- Ten of these clamp a roof window to a vehicle roof from inside: 200,000 a year.
- Datum: axis of the clamp screw at the ceiling face; x points outward over the ceiling, z up. Roof thickness T is 25 to 60 mm.
- The 4.2 mm screw pulls up to 500 N. The roof's cut edge is at x 6.2, so the pull tips the block.
- A pocket in the outer frame can guide it: centred on x -5.8, 14.0 mm along x between the lands in its corners, 38.4 mm wide, from z = T - 27 to T + 33.5. Its outboard side ends higher, at z = T - 20, so that the foot passes under it on every roof. A screw boss 8.6 mm across hangs round the screw's axis, down to z = T + 2, on a 2.1 mm web along x.
- The inner frame hangs from a 3.5 mm screw at x 29.7, seated at z -12.5.
- Room below the ceiling: 46 mm wide, out to x 43; only 7.7 mm deep inboard of the screw.
- Indoors, -20 to 70 °C, under lasting load.

The screw pulls 6.2 mm inside the cut edge, so 500 N gives 3.1 Nm that would tip a plain plate. A tower 53 mm high in the frame's pocket takes that moment. On a 60 mm roof it is still 20 mm deep in the pocket.

The pocket's screw boss and web split the tower into two tubular legs, 13.8 x 14.2 mm with walls of about 3 mm. Rails without draft run up their inboard and outboard faces and keep the play at 0.2 mm on every roof.

Lasting load points to glass-filled nylon, PA6-GF30, injection moulded with side cores for the rails. The foot is 53 x 38 mm and reaches 34 mm past the cut edge. It is a 3 mm plate with a rim and two ribs, 7.5 mm deep to stay within the room. The screw seats 4 mm below the ceiling face, so its head ends flush with the rim. The boss for the inner frame starts with a funnel that draws the block into line.

CAD program (FreeCAD, mm):

```python
"""Clamp block. About its screw; the foot points along x and bears on the ceiling. The tower slides in its pocket on rails, and its legs pass the screw's boss."""

import FreeCAD as App
import Part
from FreeCAD import Vector
from math import radians, tan

WALL = 2.5
DRAFT = 0.6
PILOT = {2.2: 1.7, 2.9: 2.3, 3.5: 2.8, 4.2: 3.3}  # for ISO 7049 tapping screws
CLEAR = {2.9: 3.2, 3.5: 4, 4.2: 4.6}
CLAMP_A = 344.8
PLATE = 3
BLOCK_W, BLOCK_L, BLOCK_H, BLOCK_SEAT, BLOCK_BOSS = 38, 53, 7.5, 4, 12.5
TOWER_X = -5.8
TOWER_L = 13.8
TOWER_H = 53
LEG_W = 14.2
BLOCK_BACK = TOWER_L / 2 - TOWER_X
FIXING_A, FIXING_OUT = 374, 0.5  # the inner frame's screws stand 0.5 outward in that frame's slots, as clamping draws the blocks inward


def row(count, pitch):
    return [(k - (count - 1) / 2) * pitch for k in range(count)]


def post(d, z0, z1, x=0, y=0, draft=DRAFT):
    """A round boss or hole, d across at z0, drafted toward z1."""
    h = abs(z1 - z0)
    base, axis = Vector(x, y, z0), Vector(0, 0, z1 - z0)
    if draft:
        return Part.makeCone(d / 2, d / 2 - h * tan(radians(draft)), h, base, axis)
    return Part.makeCylinder(d / 2, h, base, axis)


def frustum(length, width, h, dx, dy):
    """A block on the origin, its sides leaning in by dx and dy over its height."""
    a, b = length / 2, width / 2
    wedge = Part.makeWedge(-a, 0, -b, dy - b, dx - a, a, h, b, b - dy, a - dx)
    return wedge.rotated(Vector(0, 0, 0), Vector(1, 0, 0), 90)


def block(length, width, z0, z1, x=0, y=0, r=0, draft=DRAFT):
    """A rib, pad or pocket, of these sizes at z0, drafted toward z1."""
    h = abs(z1 - z0)
    inset = h * tan(radians(draft))
    if r:
        # Each corner is a quarter cone between two crossed blocks
        pieces = [frustum(length - 2 * r, width, h, 0, inset)]
        for k, (sx, sy) in enumerate([(1, 1), (-1, 1), (-1, -1), (1, -1)]):
            corner = Part.makeCone(r, r - inset, h, Vector(0, 0, 0), Vector(0, 0, 1), 90)
            corner = corner.rotated(Vector(0, 0, 0), Vector(0, 0, 1), 90 * k)
            pieces.append(corner.translated(Vector(sx * (length / 2 - r), sy * (width / 2 - r), 0)))
        solid = frustum(length, width - 2 * r, h, inset, 0).multiFuse(pieces).removeSplitter()
    else:
        solid = frustum(length, width, h, inset, inset)
    if z1 < z0:
        solid = solid.rotated(Vector(0, 0, 0), Vector(1, 0, 0), 180)
    return solid.translated(Vector(x, y, z0))


middle, fixing, legs = BLOCK_L / 2 - BLOCK_BACK, FIXING_A + FIXING_OUT - CLAMP_A, row(2, BLOCK_W - LEG_W)

part = block(BLOCK_L, BLOCK_W, -BLOCK_H, 0, middle, r=4)
part = part.cut(block(BLOCK_L - 2 * PLATE, BLOCK_W - 2 * PLATE, -BLOCK_H, -PLATE, middle, r=2))
for y in row(2, BLOCK_W - 2 * LEG_W + PLATE):
    part = part.fuse(block(BLOCK_L - 3, PLATE + 0.3, -1, -BLOCK_H, middle, y))
for y in legs:
    part = part.fuse(block(TOWER_L, LEG_W, -BLOCK_H, TOWER_H, TOWER_X, y))
part = part.fuse(block(12, 12, -1, -BLOCK_SEAT)).fuse(post(7.5, -1, -BLOCK_BOSS, fixing))
for y in row(2, BLOCK_W - 4):
    part = part.fuse(block(TOWER_L, WALL, 0, TOWER_H, TOWER_X, y, draft=0))
part = part.removeSplitter()
for y in legs:
    part = part.cut(block(TOWER_L - 2 * PLATE, LEG_W - 2 * PLATE, -BLOCK_H, TOWER_H, TOWER_X, y))
part = part.cut(post(CLEAR[4.2], 0, -BLOCK_SEAT, draft=0))
# Pilot for the inner frame's screw; its funnel draws the block into line
part = part.cut(post(PILOT[3.5], -BLOCK_BOSS, -1.2, fixing, draft=0))
part = part.cut(post(5.6, -BLOCK_BOSS, 1.6 - BLOCK_BOSS, fixing, draft=45))

result = part.removeSplitter()
Part.show(result)
```
